A spring-loaded carrier in a tape feeder's film drive swings by 8° whenever the operator threads new film, and this part is its fixed pivot and keeps it from coming off. Measured from the face of the bracket's boss, the pivot stands in a seat of 6.0 mm bore and 1 mm depth with an M3 thread through its floor, the carrier's zinc hub has a 6.0 mm bore and an outside diameter of 11 mm and reaches from z 0.1 to 6.0, and there is room up to z 8.0 and out to a radius of 9.5 mm. Spring and finger together load it sideways with up to 22 N, the carrier must never be clamped, the room is at 15 to 35 °C, and the yearly need is 4,000.

The pivot must be fixed firmly while the carrier stays free, so I use a flanged sleeve that a countersunk M3 screw clamps to the bottom of its seat. The shank is 7.1 mm long: 1 mm in the seat, 5.9 mm for the hub and 0.2 mm of end play. However hard the screw is tightened, the carrier can swing.

Shank diameter is 5.96 mm, a running fit in the 6.0 mm bores. The load of 22 N spreads over 5.96 x 5.9 mm, which is 0.6 MPa, so plain steel on zinc is enough for a few short swings at each threading.

The flange is 16.5 mm across and 1.5 mm thick. It overlaps the hub all round and ends at z 7.6, inside the room given. The screw's countersink is 1.8 mm deep and so runs just into the shank, where more than 1 mm of wall remains.

Every surface is round, so it is turned from free-cutting bar, with the flange faced and sunk in a second set-up. Blackening gives light protection indoors.

The model, in CadQuery:

```python
"""Carrier sleeve; z = 0 is its end at the bottom of the seat, 1 mm below the face of the bracket's boss."""

import cadquery as cq

RUN = 0.04
END_PLAY = 0.1
CLEAR = {1.6: 1.8, 2: 2.2, 2.5: 2.7, 3: 3.2, 4: 4.3}
SUNK_HEAD = 2.24  # ISO 10642 head, in diameters
SLEEVE_SEAT = 1  # a pivot sleeve stands so deep in its boss
NIP_W = 8.6
CARRIER_W = (7.1, NIP_W - END_PLAY, 13)
CARRIER_BORE = 6
CARRIER_CAP = (16.5, 1.5)

d = CARRIER_BORE - RUN
length = CARRIER_W[2] - CARRIER_W[0] + 2 * END_PLAY + SLEEVE_SEAT
m = 3
flange = CARRIER_CAP

result = (
    cq.Workplane("XY")
    .circle(d / 2)
    .extrude(length)
    .faces(">Z")
    .workplane()
    .circle(flange[0] / 2)
    .extrude(flange[1])
    .faces(">Z")
    .edges()
    .chamfer(0.2)
    .faces(">Z")
    .workplane()
    .cskHole(CLEAR[m], SUNK_HEAD * m, 90)
)
```
